Where a flat servo lead leaves its housing, water must stay out and a tug must not reach the solder joints. The lead has three joined cores, each 1.2 mm thick, side by side. The end wall is 1.05 mm thick and has a notch 5.2 mm wide and 2.8 mm high, open downward to a seam that a cover closes; the lead's axis lies 1.7 mm above that seam. Inside the wall the cover has a locating lip 1.4 mm high, with 0.1 mm of play, which is cut away over a width of 6.8 mm for the grommet. A 0.3 mm bead of sealant runs along the seam's inner edge and must pass the grommet, and sealant can also be dispensed round the cores before fitting. Oil, grit and sharp bends at the exit are normal, and 300,000 leads are made up each year.

Nitrile rubber resists oil and bends with the lead. The neck is moulded 5.9 x 3.2 mm for a 5.2 x 2.8 mm notch, so notch and cover squeeze it by 12%. The bore is also 12% smaller than the cores and grips them against a pull.

A flange inside the wall, 6.6 x 3.6 mm and 1.5 mm thick, keeps the grommet from being drawn out. Outside, a nose 3.6 mm long tapers to 5.2 x 2.8 mm and spreads the bend.

Rubber cannot follow the grooves between three round cores. A cup 1.4 mm deep in the inner face therefore takes sealant, which fills them. A small step under the neck's inner end lets the seam's bead run through unbroken.

The mould parts in the lead's plane, and a drawn core pin forms the bore.

The model, in FreeCAD:

```python
"""Grommet."""

import math

import FreeCAD as App
import Part
from FreeCAD import Vector

CASE_L = 39.8
COVER_H = 2.2
ROOM_L = 37.7
LIP_PLAY = 0.1
INNER_R = 0.4
SLIP = 0.06
SEAL_CHAMFER = 0.3  # at the seam's inner edge: leads the cover's lip in and holds the bead of sealant
CORE_D = 1.2
LEAD_Z = 3.9
NECK_W, NECK_H, GROMMET_W, GROMMET_H, GROMMET_NOSE, GROMMET_FLANGE = 5.2, 2.8, 6.6, 3.6, 3.6, 1.5
GROMMET_TIP = (5.2, 2.8)
POTTING = (4.6, 1.8, 1.4)  # a cup round the lead in the grommet's inner face, filled with sealant
END_WALL_X = -CASE_L / 2
GROMMET_WALL = -ROOM_L / 2 - END_WALL_X
GROMMET_SQUEEZE = 0.12  # of its neck in the notch and of its bore on the lead, which it relieves of pull


def rectangle(x, width, z, height):
    """A wire across x, centred on y = 0, with its low side at z."""
    y = width / 2
    return Part.makePolygon([
        Vector(x, -y, z),
        Vector(x, y, z),
        Vector(x, y, z + height),
        Vector(x, -y, z + height),
        Vector(x, -y, z),
    ])


def box(x, length, width, z, height):
    """A box centred on y = 0, with its low sides at x and z."""
    return Part.makeBox(length, width, height, Vector(x, -width / 2, z))


def lead_section(x):
    """The grommet's bore for the three joined cores, across x."""
    r = (1 - GROMMET_SQUEEZE) * CORE_D / 2
    h = 0.6 * CORE_D / 2
    d = math.sqrt(r**2 - h**2)

    def line(y1, y2, z):
        return Part.LineSegment(Vector(x, y1, z), Vector(x, y2, z)).toShape()

    def arc(start, middle, end):
        return Part.Arc(*[Vector(x, y, z) for y, z in (start, middle, end)]).toShape()

    return Part.Face(Part.Wire([
        line(d, CORE_D - d, h),
        arc((CORE_D - d, h), (CORE_D + r, 0), (CORE_D - d, -h)),
        line(CORE_D - d, d, -h),
        arc((d, -h), (0, -r), (-d, -h)),
        line(-d, d - CORE_D, -h),
        arc((d - CORE_D, -h), (-CORE_D - r, 0), (d - CORE_D, h)),
        line(d - CORE_D, -d, h),
        arc((-d, h), (0, r), (d, h)),
    ]))


def potting_cup():
    """The room for sealant round the lead, in the grommet's coordinates."""
    width, height, depth = POTTING
    x = GROMMET_WALL + SLIP + GROMMET_FLANGE
    r = height / 2
    y = width / 2 - r
    slot = Part.Wire([
        Part.LineSegment(Vector(x, -y, r), Vector(x, y, r)).toShape(),
        Part.Arc(Vector(x, y, r), Vector(x, y + r, 0), Vector(x, y, -r)).toShape(),
        Part.LineSegment(Vector(x, y, -r), Vector(x, -y, -r)).toShape(),
        Part.Arc(Vector(x, -y, -r), Vector(x, -y - r, 0), Vector(x, -y, r)).toShape(),
    ])
    return Part.Face(slot).extrude(Vector(-depth, 0, 0))


def make_grommet():
    """Origin on the lead's axis, in the outer face of the end wall."""
    foot = COVER_H - LEAD_Z
    tip_w, tip_h = GROMMET_TIP
    nose = Part.makeLoft([
        rectangle(0, GROMMET_W, foot, GROMMET_H),
        rectangle(-GROMMET_NOSE, tip_w, -tip_h / 2, tip_h),
    ], True, True)
    tip_edges = [e for e in nose.Edges if abs(e.CenterOfMass.x + GROMMET_NOSE) < 1e-4]
    nose = nose.makeFillet(INNER_R, tip_edges)

    neck = box(0, GROMMET_WALL + SLIP, NECK_W / (1 - GROMMET_SQUEEZE), foot, NECK_H / (1 - GROMMET_SQUEEZE))
    flange = box(GROMMET_WALL + SLIP, GROMMET_FLANGE, GROMMET_W, foot, GROMMET_H)
    grommet = nose.fuse(neck).fuse(flange).removeSplitter()

    grommet = grommet.cut(box(GROMMET_WALL - SEAL_CHAMFER, SEAL_CHAMFER + LIP_PLAY, GROMMET_W, foot, SEAL_CHAMFER))  # way for the seam's sealant
    grommet = grommet.cut(potting_cup())
    grommet = grommet.cut(lead_section(-GROMMET_W).extrude(Vector(2 * GROMMET_W, 0, 0)))
    return grommet.removeSplitter()


result = make_grommet()
Part.show(result)
```
